A robot's harness rises through the middle of its first joint. This part keeps it away from the turning gears and keeps their grease in. Heights count from its seat in the fixed base.

- Seat: 72 H7, 8 deep, with four blind M4 threads on a 60 circle. Below it the base has a 45.4 hole, with a recess 50.4 across and 1.6 deep for a 45 × 2 O-ring.
- The reducer's carrier turns from 13 upwards. Its input sleeve, bore 48, spins round the part at about 1,800 rpm.
- A 45 mm shaft seal in the turret runs on the part from 119 to 127, at 35 rpm. The turret is lowered over it, seal first.
- Harness: 38.8 across. It must leave the top at 130 or higher, without sharp edges.
- 300 a year.

The part must be a straight, smooth tube with one true running surface, so it is turned from C45, which can be induction-hardened.

The 39 bore passes the 38.8 harness, and both mouths are chamfered. The shank is 45.4 across and clears the spinning sleeve by 1.3 all round. A flange 4 thick fills the 72 seat. With M4 heads on it, it stands 8 high and stays 5 below the carrier. Below the flange a 4 mm neck, 45 across, centres the O-ring.

The seal runs on a track from 112 to 130, hardened to 52 HRC and ground to 45. It is ground in one holding with the flange's rim, so that the track runs true to the seat. The shank is 0.2 higher per side, which lets the wheel plunge on the track alone. Above the track the tube tapers to 41.6 over 4 mm, about 23°, so that the lip slides on as the turret comes down. The tube ends at 134.

CAD program (OpenSCAD, mm):

```openscad
// Cable tube.

$fn = 192;

CLEAR_M4 = 4.5;
FIT = 0.04;
LEAD_IN = 0.5;
CORNERS = [45 : 90 : 315];
TUBE_D = 45;
TUBE_BORE = 39;
TUBE_FLANGE = 72;
TUBE_FLANGE_T = 4;
TUBE_Z = 114;
TUBE_TOP = 248;
TUBE_PCD = 60;

TUBE_L = TUBE_TOP - TUBE_Z;  // above the flange's seat
TUBE_NECK = 4;               // below it, inside the O-ring
TUBE_NOSE = 41.6;            // lead-in for the DIN 3760 seal
TUBE_NOSE_L = 4;
TUBE_MOUTH = 0.8;            // the chamfer inside it
TUBE_TRACK = [TUBE_L - 22, TUBE_L - TUBE_NOSE_L];  // hardened and plunge-ground under the seal's lip
TRACK_STEP = 0.2;            // up from a ground seal track to the turned shank

eps = 0.01;

// The corners of a spigot that goes into a seat of diameter d, from its chamfered tip up to its shoulder.
function spigot(d, root, tip) =
    let (r = (d - FIT) / 2)
    [[r - LEAD_IN, tip], [r, tip + LEAD_IN], [r, root]];

TUBE_SECTION = [
    [TUBE_BORE / 2 + 1.5, -TUBE_NECK],
    [TUBE_D / 2 - LEAD_IN, -TUBE_NECK],
    [TUBE_D / 2, LEAD_IN - TUBE_NECK],
    [TUBE_D / 2, 0],
    each spigot(TUBE_FLANGE, TUBE_FLANGE_T, 0),
    [TUBE_D / 2 + TRACK_STEP, TUBE_FLANGE_T],
    [TUBE_D / 2 + TRACK_STEP, TUBE_TRACK[0] - 1],
    [TUBE_D / 2, TUBE_TRACK[0]],
    [TUBE_D / 2, TUBE_TRACK[1]],
    [TUBE_NOSE / 2, TUBE_L],
    [TUBE_BORE / 2 + TUBE_MOUTH, TUBE_L],
    [TUBE_BORE / 2, TUBE_L - TUBE_MOUTH],
    [TUBE_BORE / 2, 1.5 - TUBE_NECK]
];

module tube_holes() {
    for (angle = CORNERS)
        rotate([0, 0, angle])
            translate([TUBE_PCD / 2, 0, -eps])
                cylinder(d = CLEAR_M4, h = TUBE_FLANGE_T + 2 * eps);
}

difference() {
    rotate_extrude() polygon(TUBE_SECTION);
    tube_holes();
}
```
